In flight, the pilot's seat and the lower hull hang from the battery racks of our one-seat multicopter. Two cross tubes carry the seat, and each tube end needs a link up to the rack beside it.

The tube is 25 mm square and runs straight out under the rack, ending 8 mm beyond the rack's outer face. Two M6 studs stand out of that face, 22 mm apart and 78.75 mm above the tube's centreline, with room for a link and a lock nut on 13 mm of free stud. Below the tube there's about 28 mm before the hull. Worst case is 650 N downward on one link, with the pilot pulling 1.7 g and sitting nearer the rear tube. The tube must be able to slide in endways at assembly. 24 a year, and every gram is carried aloft.

The load is a straight pull in one plane, so a flat plate does the job: laser-cut 6061-T6, 44 mm wide, 3 mm thick and 115 mm tall, lying against the rack's face.

The tube slides endways into a square window of 25.3 mm. Its lower edge is level with the tube's underside, so the tube rests on it from the start, and the play is at the top and sides. Each leg beside the window is 9.35 mm wide: 650 / (2 × 9.35 × 3) = 12 MPa. The bar below is 12 mm deep and sees about 29 MPa as a simple beam over the window. It takes 12 of the 28 mm above the hull.

Two 6.6 mm holes fit the studs, which then carry 325 N each in shear, with no pull on the rack's thin sheet. At 3 mm, the plate leaves enough stud for a full lock nut.

The model, in OpenSCAD:

```openscad
// Cross tie.
// Takes a cross tube's end in its window, so that in flight pilot and hull hang on the rack by two studs in shear.

$fn = 96;
eps = 0.01;

HULL_WALL = 1.6;
BOND = 0.15;  // glue line
BELLY_Z = 85;
RAIL = 30;
RAIL_Z = BELLY_Z + HULL_WALL + BOND;
RAIL_TOP = RAIL_Z + RAIL;
CROSS = 25;
TIE = [44, 3, 12];
TIE_STUD_Z = 208;
TIE_STUD_PITCH = 22;
TIE_PLAY = 0.3;
CLEAR_6 = 6.6;
SIDES = [1, -1];

module rounded_rectangle(size, r) {
    translate([r, r])
        offset(r = r)
            square([size.x - 2 * r, size.y - 2 * r]);
}

module cross_tie() {
    width = TIE[0];
    thickness = TIE[1];
    end = TIE[2];
    studs = TIE_STUD_Z - RAIL_TOP - CROSS / 2;

    linear_extrude(thickness)
        difference() {
            translate([-width / 2, -CROSS / 2 - end])
                rounded_rectangle([width, CROSS / 2 + studs + 2 * end], 6);
            translate([0, TIE_PLAY / 2])
                square(CROSS + TIE_PLAY, center = true);
            for (side = SIDES)
                translate([side * TIE_STUD_PITCH / 2, studs])
                    circle(d = CLEAR_6);
        }
}

cross_tie();
```
